We need 3,000 rockers a year for circuit breakers, each turning the push of an insulating rod into the closing force on a vacuum contact, 10,000 times in dry gas. The rocker swings on a 12 mm pin between bracket legs 70 mm apart; measured from that pivot with the contact open, the contact's 10 mm pin is 40 mm below and 6.3 mm to the left and must travel 12.6 mm to the right, while the rod's 10 mm pin is 73.7 mm above and 18.4 mm to the left. The lower end must straddle a 38 mm spring ring and the upper end a 21 mm wide rod eye, with 1,990 N at the contact and about 1,060 N in the rod.

Two forks of different widths on one hub would take several plates and welds. As an investment casting in stainless 304 they are one piece, and only the bores are drilled and reamed.

- Arms: 76 mm above and 40 mm below, so 1,990 N at the contact needs little more than half that in the rod. The lower pin swings equally to both sides of the vertical, and its height changes by only 0.5 mm.
- Lower fork: 54 mm wide, 42 mm clear, which leaves 2 mm each side of the ring.
- Upper fork: 22.4 mm clear for the 21 mm eye.
- Cheeks: 6 mm thick. The long arm is loaded most: 1,060 N x 62 mm to the hub's edge, shared by two cheeks of 557 mm³, gives 59 MPa.
- Hub: 69 mm long, so it is guided between the legs. Its 14 mm bore takes lined bushes for the 12 mm pin. A flat pad on its side takes the metal's feed.

CAD program (build123d, mm):

```python
"""Rocker."""

import math
from build123d import *

def polar(radius, angle):
    return Vector(radius * math.cos(math.radians(angle)), radius * math.sin(math.radians(angle)))


def heading(way):
    return math.degrees(math.atan2(way.Y, way.X))


POLE_Z = 157
GAP = 9
STEM_END = -50
STEM_NUT_T = 6
BRACKET_IN = 35
FORK_GAP = 22.4
FORK_T = 6
PIN_D = 10
FORK_W = FORK_GAP + 2 * FORK_T
CONTACT_SPRING_L = 39
THRUST_RING_T = 4
WIPE = 3.6
SPRING_SEAT = PIN_D / 2 + THRUST_RING_T + CONTACT_SPRING_L  # from the stem's pin
STEM_PIN_X = STEM_END - STEM_NUT_T - SPRING_SEAT
ROCKER_SHORT, ROCKER_LONG, ROCKER_ANGLE, STEM_FORK_W = 40, 76, 104, 54
ROCKER_W = 2 * BRACKET_IN - 1
ROCKER_BORE = 14
ROCKER_GATE = (19, 24, 3)
ROCKER_AT = Vector(STEM_PIN_X + (GAP + WIPE) / 2, POLE_Z + ROCKER_SHORT)
ROCKER_TOP = ROCKER_AT + polar(ROCKER_LONG, ROCKER_ANGLE)


def outline(*points, plane=Plane.XY):
    with BuildSketch(plane) as sketch:
        with BuildLine():
            Polyline(*points, close=True)
        make_face()
    return sketch.sketch


def half_section(*points):
    """Radius and height, to be revolved about z."""
    return outline(*points, plane=Plane.XZ)


def stepped(start, *steps, bore=0):
    """Half section of a turned piece: from start, each step is a diameter and where it ends."""
    points, z = [(bore / 2, start)], start
    for d, end in steps:
        points += [(d / 2, z), (d / 2, end)]
        z = end
    return half_section(*points, (bore / 2, z))


def arms(*chains):
    """Outline of a lever: each chain is a row of eyes (centre, radius) joined by their tangents."""
    with BuildSketch() as sketch:
        for chain in chains:
            eyes = [(Vector(centre), r) for centre, r in chain]
            for (a, ra), (b, rb) in zip(eyes, eyes[1:]):
                way, spread = heading(b - a), math.degrees(math.acos((ra - rb) / (b - a).length))
                with BuildLine():
                    Line(a + polar(ra, way - spread), b + polar(rb, way - spread))
                    ThreePointArc(b + polar(rb, way - spread), b + polar(rb, way), b + polar(rb, way + spread))
                    Line(b + polar(rb, way + spread), a + polar(ra, way + spread))
                    ThreePointArc(a + polar(ra, way + spread), a - polar(ra, way), a + polar(ra, way - spread))
                make_face()
    return sketch.sketch


def panel(w, h, r=0, at=(0, 0), plane=Plane.XY, turn=0):
    with BuildSketch(plane) as sketch:
        with Locations(at):
            if r == h / 2:
                SlotOverall(w, h, rotation=turn)
            elif r:
                RectangleRounded(w, h, r, rotation=turn)
            else:
                Rectangle(w, h, rotation=turn)
    return sketch.sketch


def discs(d, points=((0, 0),), plane=Plane.XY):
    with BuildSketch(plane) as sketch:
        with Locations(*points):
            Circle(d / 2)
    return sketch.sketch


def pierce(sketch):
    extrude(sketch, 1000, both=True, mode=Mode.SUBTRACT)


def drill(d, points=((0, 0),), plane=Plane.XY, depth=None):
    """Holes square to the plane: through, or so deep along its normal."""
    if depth is None:
        pierce(discs(d, points, plane))
    else:
        extrude(discs(d, points, plane), depth, mode=Mode.SUBTRACT)


def rims(piece, *spots):
    """The round edges, each given by its diameter and height."""
    return piece.edges().filter_by(GeomType.CIRCLE).filter_by(lambda e: any(abs(2 * e.radius - d) + abs(e.arc_center.Z - z) < 1e-3 for d, z in spots))


def raise_plate(sketch, t):
    extrude(sketch, t, dir=(0, 0, 1))


def rocker_eyes():
    return (Vector(STEM_PIN_X, POLE_Z) - ROCKER_AT, STEM_FORK_W), (ROCKER_TOP - ROCKER_AT, FORK_W)


def rocker_casting():
    with BuildPart() as casting:
        revolve(stepped(-ROCKER_W / 2, (21, -STEM_FORK_W / 2 - 3), (28, STEM_FORK_W / 2 + 3), (21, ROCKER_W / 2)), Axis.Z)
        for eye, width in rocker_eyes():
            for z in (-width / 2, width / 2 - FORK_T):
                raise_plate(Pos(0, 0, z) * arms([((0, 0), 12), (eye, 11)]), FORK_T)
        fillet(rims(casting, *[(d, s * (STEM_FORK_W / 2 + 3)) for d in (21, 28) for s in (1, -1)]), 1.5)
        extrude(panel(*ROCKER_GATE, plane=Plane.YZ), 15)
        fillet(casting.edges(Select.NEW), 0.6)
    return casting.part


casting = rocker_casting()
with BuildPart() as rocker:
    add(casting)
    drill(ROCKER_BORE)
    drill(PIN_D, [eye for eye, _ in rocker_eyes()])

result = rocker.part
```
